At the drive end of a small ball screw slide, one bearing takes all thrust toward the motor. Design the piece that holds it on the base. Heights are from the base's top face, widths from the centreline, x from the face that the carriage stops against.

- Screw axis at height 27.5.
- Bearing 22 mm across and 7 mm wide, starting at x 0.3 and fitted from the carriage side. Only its outer ring, 17.8 mm inside, may be touched. An 8 mm journal runs on through.
- A coupling 20 mm across turns from x 14 to 39. The heads of its clamp screws sweep 22.1 mm.
- M5 nuts can be placed anywhere along y ±30. Two 4 mm dowels stand up 5 mm at x 11.5, y ±20.
- Room: x 0 to 40, height 43, width 92.
- Thrust 518 N at up to 1,200 rpm, indoors.
- The bearing is also preloaded toward the motor, with 150 N as set and up to 500 N between 5 and 40 °C.

Make 1,200 a year.

Thrust and preload at height 27.5 tip the piece toward the motor with at most (518 + 500) × 27.5 = 28.0 N m. The foot is therefore longer than the boss, 23 mm against 12. Taken about the foot's far edge, the two rear screws have 17 mm of lever and see at most about 820 N each, which is little for M5.

The bearing pocket is 7.3 mm deep and opens toward the carriage. Behind it a 4.7 mm lip with an 18 mm hole takes the outer ring and leaves the inner one free. A round relief, 42.5 mm across, steps the boss down and leaves 10.2 mm around the coupling's screw heads.

It is milled from a 6061-T6 block, with the sole and the seat cut in one set-up, because together they fix the screw's height. One dowel hole is round and the other a slot.

The boss ends at 39.3, so only 0.8 mm covers the bearing. Thrust goes into the lip and not into that wall.

The model, in CadQuery:

```python
"""Bearing support."""

import cadquery as cq

AXIS_Z = 47.5
BASE_H = 20
CELL = 20  # pitch of the base's slots
BASE_W = 4 * CELL
M5_CLEAR, M5_SEAT = 5.8, 9.5  # coarse clearance, for the base's extruded slots
DOWEL_SLIP, DOWEL_SLOT_L, DOWEL_DEPTH = 4.02, 5, 6.5  # free in the support
DOWEL_Y = CELL
CELL_YS = [CELL * (k - 1.5) for k in range(4)]
FOOT_L, FOOT_R = 23, 2
FOOT_NEAR_H, FOOT_FAR_H = 19, 20  # the far shoulder stands 1 higher
BOSS_L, BOSS_R = 12, 6
BOSS_H = 39.3
BOSS_W, RELIEF_D = 36, 42.5
SUPPORT_AXIS = AXIS_Z - BASE_H
FOOT_SCREW_XS, FOOT_SEAT_Z = (6, 17), 10.5
BEARING_D = 22
BEARING_W = 7
COLLAR_L = 0.3
LIP_D = 18
SEAT_LEAD_IN = 0.3
SUPPORT_POCKET = COLLAR_L + BEARING_W
RAIL_YS = (CELL_YS[0], CELL_YS[-1])


def support_body():
    """Foot and boss: across is y, up is z."""
    foot, boss = BASE_W / 2, BOSS_W / 2
    return (
        cq.Workplane("YZ")
        .polyline([(-foot, 0), (foot, 0), (foot, FOOT_FAR_H), (boss, FOOT_FAR_H), (boss, BOSS_H),
                   (-boss, BOSS_H), (-boss, FOOT_NEAR_H), (-foot, FOOT_NEAR_H)])
        .close()
        .extrude(FOOT_L)
        .edges("|X").filter(lambda e: abs(e.Center().y) < foot - 1)
        .fillet(BOSS_R)
        .edges("|X").filter(lambda e: abs(e.Center().y) > foot - 1 and e.Center().z > 1)
        .fillet(FOOT_R)
    )


support = support_body()

# H7 bearing seat, open toward the carriage; the lip behind it takes the thrust
seat = cq.Workplane(cq.Plane((0, 0, SUPPORT_AXIS), (0, 1, 0), (-1, 0, 0)))
support = (
    support.copyWorkplane(seat)
    .pushPoints([(0, 0)])
    .cboreHole(LIP_D, BEARING_D, SUPPORT_POCKET)
    .faces("<X").edges("%CIRCLE").edges(cq.selectors.RadiusNthSelector(-1))
    .chamfer(SEAT_LEAD_IN)
)

# One round relief steps the boss down and clears the coupling
relief = (
    cq.Workplane("YZ", origin=(BOSS_L, 0, SUPPORT_AXIS))
    .circle(RELIEF_D / 2)
    .extrude(FOOT_L - BOSS_L)
)
support = support.cut(relief)

for y in RAIL_YS:
    top = FOOT_FAR_H if y > 0 else FOOT_NEAR_H
    support = (
        support.copyWorkplane(cq.Workplane("XY", origin=(0, 0, top)))
        .pushPoints([(x, y) for x in FOOT_SCREW_XS])
        .cboreHole(M5_CLEAR, M5_SEAT, top - FOOT_SEAT_Z)
    )

# The second dowel sits in a slot, and only keeps its piece from turning
dowel_hole = (
    cq.Workplane("XY", origin=(FOOT_L / 2, -DOWEL_Y, 0))
    .circle(DOWEL_SLIP / 2)
    .extrude(DOWEL_DEPTH)
)
dowel_slot = (
    cq.Workplane("XY", origin=(FOOT_L / 2, DOWEL_Y, 0))
    .slot2D(DOWEL_SLOT_L, DOWEL_SLIP, 90)
    .extrude(DOWEL_DEPTH)
)

result = support.cut(dowel_hole).cut(dowel_slot)
```
